On a V-tailed unmanned aircraft the right control surface has two skins, and this is the upper one. From the tail panel's root, the surface runs from 4 to 486 mm of span. Its chord behind the hinge line falls from 102 mm at the root to 60 mm at 490 mm, and the section is 26 mm thick at the hinge at the root and 16 mm at the tip, tapering to the trailing edge. Hinge points with knuckles 6 mm wide lie on the hinge line at 50, 250 and 450 mm. The fixed wall in front starts 1.2 mm ahead of that line and leans forward by 14°; the surface turns 25° each way. Air load at full travel is about 17 N, and the servo can twist the surface with 4 N·m. The need is 60 a year, for use outdoors.

A light surface is easy on its servo and on the aircraft's balance. I make the skin a 1 mm sandwich of carbon cloth, epoxy and foam, formed in a female mould, with the cloth at 45° against the servo's twist.

The skin wraps the nose as well: a wall 1.2 mm behind the hinge line leans back by 14° and turns into the upper face through a 3 mm corner. Together with the fixed wall's 14° that leaves 28° for a travel of 25°. With the lower skin bonded on, nose, faces and trailing edge close into a tube.

At the back the skin curls down to mid-height, so the two halves meet edge to edge in a closed trailing edge. Each stops 0.09 mm short of the parting plane to leave room for glue.

Three notches in the nose, 9 mm wide, reach 9 mm behind the hinge line and clear the knuckles by 1.5 mm on each side.

CAD program (build123d, mm):

```python
"""Right ruddervator upper skin.

The tail panel's root is x = 0, and the span runs toward -x. y runs aft from the aircraft's nose:
the hinge line lies at y = 1783 at the root and 1880 at 490 mm of span. z = 0 is the parting plane, z up.
"""

import math
from bisect import bisect
from collections import namedtuple
from functools import cache
from build123d import *

GLUE = 0.15  # bond line under a skin
RIM = 0.09  # each half skin stops this short of its parting plane
PLAY = 0.2  # of tabs in their slots
THIN = 4
PLY = 6
Layup = namedtuple("Layup", "thickness outside inside core")
WING_LAYUP = Layup(2, "carbon twill 245 g/m2 at 45 degrees", "carbon 245 g/m2 at 45 degrees", 1.5)
TAIL_LAYUP = Layup(1, "carbon 120 g/m2 at 45 degrees", "carbon 90 g/m2 at 45 degrees", 0.8)  # flaps and ailerons too
SKIN = TAIL_LAYUP.thickness
HINGE_GAP = 1.2  # from the hinge line to the wall on either side of it
SKIN_CORNER = 3
Panel = namedtuple("Panel", "rows camber thickness bevel spar ribs skin")
WING = Panel(((0, 590, 1046, 1225), (827, 841, 1125, 1225), (1560, 1064, 1255, 1320)), 0.02, 0.11, (6, 16),
             (749, 1128, PLY), (175, 350, 454, 707, 880, 1058, 1162, 1360), WING_LAYUP.thickness)  # NACA 2411
TAIL = Panel(((0, 1565, 1783, 1885), (490, 1751, 1880, 1940)), 0, 0.12, (14, 14),
             (1602, 1776, PLY), (115, 219, 360), SKIN)  # NACA 0012
Surface = namedtuple("Surface", "panel x0 x1 bevel hinges bay hang up down lean pocket")
FLAP = Surface(WING, 4, 655, (4, 16), tuple(range(30, 571, 90)), 1, 0, 0, 30, 15, 22)
AILERON = Surface(WING, 831, 1556, (16, 4), tuple(range(900, 1501, 200)), 5, 10, 20, 15, 0, 9)
RUDDERVATOR = Surface(TAIL, 4, 486, (14, 14), (50, 250, 450), 0, 20, 25, 25, 0, 9)
SURFACES = {"flap": FLAP, "aileron": AILERON, "ruddervator": RUDDERVATOR}
POCKET = 9
POCKET_REACH = 9
HORN_ROOT = (12.1, 38)
LEVER_T = 3
SURFACE_ROD = 98
SERVO_MID = -10.1
ARM_Z = 20
COVER = (68, 80)
COVER_SEAT = -10.2
COVER_MID = -2


def stand(origin, z_dir, x_dir=None):
    return Location(Plane(origin, x_dir=x_dir, z_dir=z_dir))


def spot(place, *at):
    return (place * Pos(*at)).position


def tan(angle):
    return math.tan(math.radians(angle))


def steps(a, b, count):
    return [a + (b - a) * k / count for k in range(count + 1)]


def block(x0, x1, y0, y1, z0, z1, corner=0, along=Axis.Z):
    box = Solid.make_box(x1 - x0, y1 - y0, z1 - z0, Plane((x0, y0, z0)))
    return box.fillet(corner, box.edges().filter_by(along) if along else box.edges()) if corner else box


def curve(points):
    return Edge.make_spline([Vector(p) for p in points], parameters=list(range(len(points))))


def closed(first, second):
    """The outline between two runs of edges that go the same way."""
    ends = ((first[0] @ 0, second[0] @ 0), (first[-1] @ 1, second[-1] @ 1))
    start, end = ([Edge.make_line(a, b)] if (a - b).length > 1e-4 else [] for a, b in ends)
    return Wire([*first, *end, *second[::-1], *start])


def chord_at(panel, x):
    """Leading edge, hinge line and trailing edge at x."""
    rows = panel.rows
    k = min(max(bisect([r[0] for r in rows], x) - 1, 0), len(rows) - 2)
    t = (x - rows[k][0]) / (rows[k + 1][0] - rows[k][0])
    return [a + t * (b - a) for a, b in zip(rows[k][1:], rows[k + 1][1:])]


def foil_point(panel, x, t, side, depth=0, ends=None):
    """A point of the NACA section at t squared of the chord, on the upper (side 1) or lower face, that deep under it."""
    lead, trail = ends or chord_at(panel, x)[::2]
    u = t * t
    half = 5 * panel.thickness * (0.2969 * t - 0.126 * u - 0.3516 * u ** 2 + 0.2843 * u ** 3 - 0.1036 * u ** 4)
    camber = panel.camber * (1 - ((u - 0.4) / (0.4 if u < 0.4 else 0.6)) ** 2)
    laminate = (SKIN + RIM) * u + 4 * (panel.skin - SKIN) * u * (1 - u)
    point = Vector(x, lead + u * (trail - lead), (camber + side * half) * (trail - lead) + side * laminate)
    if depth:
        way = (foil_point(panel, x, t + 1e-4, side, 0, ends) - foil_point(panel, x, t - 1e-4, side, 0, ends)).normalized()
        point += Vector(0, way.Z, -way.Y) * side * depth
    return point


def foil_t(panel, x, y, side, depth):
    lead, _, trail = chord_at(panel, x)
    aim = y
    for _ in range(3):
        t = math.sqrt(max(aim - lead, 0.01) / (trail - lead))
        aim += y - foil_point(panel, x, t, side, depth).Y
    return t


def foil_z(panel, x, y, side, depth=None):
    """That deep under the outside, or else at the bond line under the fixed panel's skin."""
    depth = panel.skin + GLUE if depth is None else depth
    return foil_point(panel, x, foil_t(panel, x, y, side, depth), side, depth).Z


def skin_line(panel, x, side, depth, bevel=None, gap=HINGE_GAP):
    """Half a section, front to back: of the fixed panel, or (with its bevels) of what lies behind the hinge line."""
    _, hinge, trail = chord_at(panel, x)
    way = 1 if bevel else -1
    lean = tan((bevel or panel.bevel)[side < 0])
    foot = corner = Vector(x, hinge + way * (gap + depth * math.hypot(1, lean)), side * RIM)
    for _ in range(3):
        z = foil_z(panel, x, corner.Y, side, depth)
        corner = Vector(x, foot.Y + way * lean * abs(z), z)
    reach = SKIN_CORNER - depth
    wall = corner + (foot - corner).normalized() * reach
    edge = foil_t(panel, x, corner.Y + way * reach, side, depth)
    if not bevel:
        points = [foil_point(panel, x, t, side, depth) for t in steps(0, edge, 16)]
        points[0] += Vector(0, 0, side * RIM)
        return [curve(points), Edge.make_bezier(points[-1], corner, wall), Edge.make_line(wall, foot)]
    points = [foil_point(panel, x, t, side, depth) for t in steps(edge, foil_t(panel, x, trail - SKIN - 0.3, side, depth), 5)]
    end = Vector(x, trail - depth, side * RIM)
    lip = Edge.make_bezier(points[-1], (x, end.Y, points[-1].Z), end)
    return [Edge.make_line(foot, wall), Edge.make_bezier(wall, corner, points[0]), *([curve(points), lip] if depth < SKIN else [curve([*points[:-1], end])])]


def skin(panel, stations, side, bevel=None):
    return Solid.make_loft([closed(*(skin_line(panel, x, side, d, bevel) for d in (0, SKIN if bevel else panel.skin))) for x in stations], True)


def upright(a, b):
    way = (Vector(b) - Vector(a)).normalized()
    return stand(Vector(a), way.cross(Vector(0, 0, 1)), way)


def hinge_spar_at(panel, x, offset):
    """A spar along that stretch of the hinge line which passes x, so far behind it."""
    k = bisect([r[0] for r in panel.rows], x) - 1
    return upright(*((r[0], r[2]) for r in panel.rows[k:k + 2])) * Pos(0, 0, -offset)


def hinge_at(surface, x):
    """On the hinge line: z along it outboard, x aft, y up."""
    way = Plane(hinge_spar_at(surface.panel, surface.x0, 0)).x_dir
    return stand((x, chord_at(surface.panel, x)[1], 0), way, Vector(0, 0, 1).cross(way))


def horn_at(surface):
    middle = sum(surface.panel.ribs[surface.bay:surface.bay + 2]) / 2
    return hinge_at(surface, 2 * middle - spot(hinge_at(surface, middle), -SURFACE_ROD - SERVO_MID, 0, COVER_MID - ARM_Z).X)


def servo_frame_corners(surface, place):
    ribs = surface.panel.ribs[surface.bay:surface.bay + 2]
    faces = (ribs[0] + (THIN + PLAY) / 2, ribs[1] - (THIN + PLAY) / 2)
    half = COVER[0] / 2 + 6
    return [(x, (face - spot(place, x, COVER_SEAT, 0).X) / Plane(place).z_dir.X) for x, face in ((-half, faces[0]), (half, faces[0]), (half, faces[1]), (-half, faces[1]))]


@cache
def cover_at(surface):
    """The middle of the servo's ears, tipped to the slope of the lower skin, with its frame just on that skin."""
    place = horn_at(surface) * Pos(-SURFACE_ROD - SERVO_MID, 0, -ARM_Z)
    front, back = (foil_z(surface.panel, p.X, p.Y, -1) for p in (spot(place, x, 0, 0) for x in (-40, 40)))
    place = place * Rot(0, 0, math.degrees(math.atan2(back - front, 80)))
    corners = [spot(place, x, COVER_SEAT, z) for x, z in servo_frame_corners(surface, place)]
    return Pos(0, 0, max(foil_z(surface.panel, p.X, p.Y, -1) - p.Z for p in corners)) * place


def in_plan(place, x, z):
    """A place that lies on its side, seen from above."""
    p, way = spot(place, x, COVER_SEAT, z), Plane(place).x_dir
    return stand((p.X, p.Y, 0), (0, 0, 1), (way.X, way.Y, 0))


def skin_cuts(owner, side):
    """What is punched out of a skin: name, place, length, width, corner radius."""
    surfaces = {name: s for name, s in SURFACES.items() if owner in (s, s.panel)}
    cuts = [(name + " hinge pocket", in_plan(hinge_at(s, x), 0, 0), 2 * POCKET_REACH, s.pocket if side > 0 else POCKET, 4.2) for name, s in surfaces.items() for x in s.hinges]
    if side < 0 and owner in surfaces.values():
        cuts.append(("horn slot", in_plan(horn_at(owner), sum(HORN_ROOT) / 2, 0), HORN_ROOT[1] - HORN_ROOT[0] + 4, LEVER_T + 0.6, 1.6))
    elif side < 0:
        cuts += [(name + " servo hatch", in_plan(cover_at(s), 0, COVER_MID), COVER[0] + 1, COVER[1] + 1, 5.5) for name, s in surfaces.items()]
    return cuts


def punched(body, cuts):
    with BuildPart() as part:
        add(body)
        add([place * block(-long / 2, long / 2, -wide / 2, wide / 2, -60, 60, r) for _, place, long, wide, r in cuts], mode=Mode.SUBTRACT)
    return part.part


@cache
def surface_skin(surface, side):
    return punched(skin(surface.panel, (surface.x0, surface.x1), side, surface.bevel), skin_cuts(surface, side))


def make_left_ruddervator_upper_skin():
    return surface_skin(RUDDERVATOR, 1)


shape = make_left_ruddervator_upper_skin()

with BuildPart() as part:
    mirror(shape, Plane.YZ)

result = part.part
```
